- Two of these join a robot's nose to its side beams; two more close off its rear frame, with no beam beside them.
- Datum: the middle of the part. The side beam's middle plane is 8 mm away along y. It is 7.8 thick, with 4.8 holes at x = ±8 and 6.2 x 0.8 counterbores on both faces.
- Square to that, along z, separate 4.88 snap pins must pass through this part at x = ±8. They suit holes like the beam's, in 7.8 mm of thickness.
- Builders also want a like hole along y at x = 0.
- With the robot hanging straight down from its nose, each part takes 3.3 N along z, and up to 11 N when the robot is jerked.
- Pushed in and pulled out by children, without tools.
- 400,000 a year.

Loose pins can't do this job: the holes along z cross the places where pins along y would have to sit. So the two y pins are moulded on, in one piece of ABS with the bar.

Each pin is 4.88 across in a 4.8 hole and ends in two lips, 5.2 across, that open in the beam's far counterbore. A 1 mm slit, 6.5 deep, and a 3 mm bore let the halves close as the pin goes in. The 11 N comes square to these pins, at the middle of the bar. The slit begins 5.4 mm from there; it cuts through the pin's top and bottom, and leaves a section modulus of about 7 mm³: 11 × 5.4 / 7 = 8.5 MPa of bending, even if one pin takes it all. ABS yields at about 40 MPa.

The bar is 7.4 wide and 7.8 thick with rounded ends, like a short beam. Each pin grows from a 6 mm collar, with 2.4 mm of solid plastic between its bore and the crossing hole. Bar and pins lie in the mould's parting, and slides core the pins and form the middle hole.

The part in build123d (millimetres):

```python
"""Twin-pin connector."""

import math
from functools import cache
from build123d import *

M = 8                      # module
BEAM_W, BEAM_H = 7.4, 7.8  # section of a beam: across, and along its holes
HOLE = 4.8                 # pin hole, at its waist
RECESS, RECESS_DEEP = 6.2, 0.8
PIN, PIN_BORE, PIN_LONG = 4.88, 3, 7.85      # a friction pin is 0.08 tight in its hole
COLLAR, COLLAR_H = 6, 0.8
LIP, LIP_ARC, LIP_RAMP = 5.2, 60, 30         # a lip's back rises at 30 degrees: each half gives 0.23, at 1.9 % strain, and a pin pulls out at about 20 N
SLIT_W, SLIT_LONG = 1, 6.5
TIP_SLIT, PIN_WINDOW = 4.5, (13.5, 2.2)      # a long pin has a short slit for the lips at its tip, and crosswise a closed one (long, wide) for those in its middle
DRAFT = 0.6
TAN_DRAFT = math.tan(math.radians(DRAFT))
TOP = (Align.CENTER, Align.CENTER, Align.MAX)
X, Y, Z = Vector(1, 0, 0), Vector(0, 1, 0), Vector(0, 0, 1)
SIDES = (-1, 1)            # left, right


def toward(at, z, x=None):
    """A place at a point, with its z (and x) along the given ways."""
    z = Vector(z)
    return Location(Plane(origin=at, z_dir=z, x_dir=x or (Y if abs(z.X) > 0.9 else X)))


def turned(points, arc=360):
    """A solid of revolution about Z from (radius, z) corners."""
    with BuildPart() as part:
        with BuildSketch(Plane.XZ):
            Polygon(*points, align=None)
        revolve(axis=Axis.Z, revolution_arc=arc)
    return part.part


def cone(d, start, end, draft=DRAFT):
    """A drafted round along Z, d across at start and narrower toward end."""
    r = d / 2 - abs(end - start) * math.tan(math.radians(draft))
    return turned([(0, start), (d / 2, start), (r, end), (0, end)])


@cache
def pin_hole():
    """The kit's round hole along Z, with a recess at each end for a pin's collar or lip."""
    step, end = BEAM_H / 2 - RECESS_DEEP, M / 2
    half = [(HOLE / 2 + step * TAN_DRAFT, step), (RECESS / 2, step), (RECESS / 2 + 0.02, end), (0, end)]
    return turned([(r, -z) for r, z in half[::-1]] + [(HOLE / 2, 0)] + half)


@cache
def pin_end(modules=1):
    """One end of a friction pin, from its collar at z = 0: hollow, slit, with two lips behind each module, ramped both ways."""
    more = (modules - 1) * M
    tip, foot, nose = more + PIN_LONG, M / 2 + BEAM_H / 2 - RECESS_DEEP - PIN_LONG, HOLE / 2 - 0.1
    crest = foot + (LIP - PIN) / 2 / math.tan(math.radians(LIP_RAMP))
    with BuildPart() as end:
        add(turned([(0, 0), (COLLAR / 2, 0), (COLLAR / 2, COLLAR_H), (PIN / 2, COLLAR_H), (PIN / 2, tip - 0.2), (nose, tip), (0, tip)]))
        lip = turned([(2, foot), (PIN / 2, foot), (LIP / 2, crest), (LIP / 2, crest + 0.1), (PIN / 2 - 0.1, -0.1), (2, -0.1)], LIP_ARC)
        with Locations(*[Pos(0, 0, tip - k * M) * Rot(Z=90 * k) for k in range(modules)]):
            with PolarLocations(0, 2, start_angle=-LIP_ARC / 2):
                add(lip)
        with BuildSketch(Plane.XZ):
            with Locations((0, tip)):
                SlotOverall(2 * (TIP_SLIT if more else SLIT_LONG), SLIT_W, rotation=90)
        extrude(amount=M / 2, both=True, mode=Mode.SUBTRACT)
        if more:
            with BuildSketch(Plane.YZ):
                with Locations((0, PIN_LONG)):
                    SlotOverall(*PIN_WINDOW, rotation=90)
            extrude(amount=M / 2, both=True, mode=Mode.SUBTRACT)
        add(cone(PIN_BORE, tip, COLLAR_H), mode=Mode.SUBTRACT)
    return end.part


def bar(corners):
    """The plain body of a beam along its corners, drafted both ways from its middle."""
    with BuildPart() as body:
        with BuildSketch() as outline:
            for (a, b), (c, d) in zip(corners, corners[1:]):
                with Locations(((a + c) * M / 2, (b + d) * M / 2)):
                    SlotCenterToCenter(math.hypot(c - a, d - b) * M, BEAM_W, rotation=math.degrees(math.atan2(d - b, c - a)))
        extrude(amount=BEAM_H / 2, taper=DRAFT)
        mirror(about=Plane.XY)
    return body.part


def straight(holes):
    return [(-(holes // 2), 0), (holes // 2, 0)]


corners = straight(3)
pins = [((a, 0), Y) for a in SIDES]
across = [((0, 0), Y)]

with BuildPart() as part:
    add(bar(corners))
    for (a, b), way in pins:
        with Locations(toward(Vector(a * M, b * M) + way * M / 2, way, way.cross(Z))):
            Cylinder(COLLAR / 2, M / 2, align=TOP)
            add(pin_end())
    with Locations(*[(a * M, b * M) for a, b in corners]):
        add(pin_hole(), mode=Mode.SUBTRACT)
    with Locations(*[toward((a * M, b * M, 0), way) for (a, b), way in across]):
        add(pin_hole(), mode=Mode.SUBTRACT)

result = part.part
```
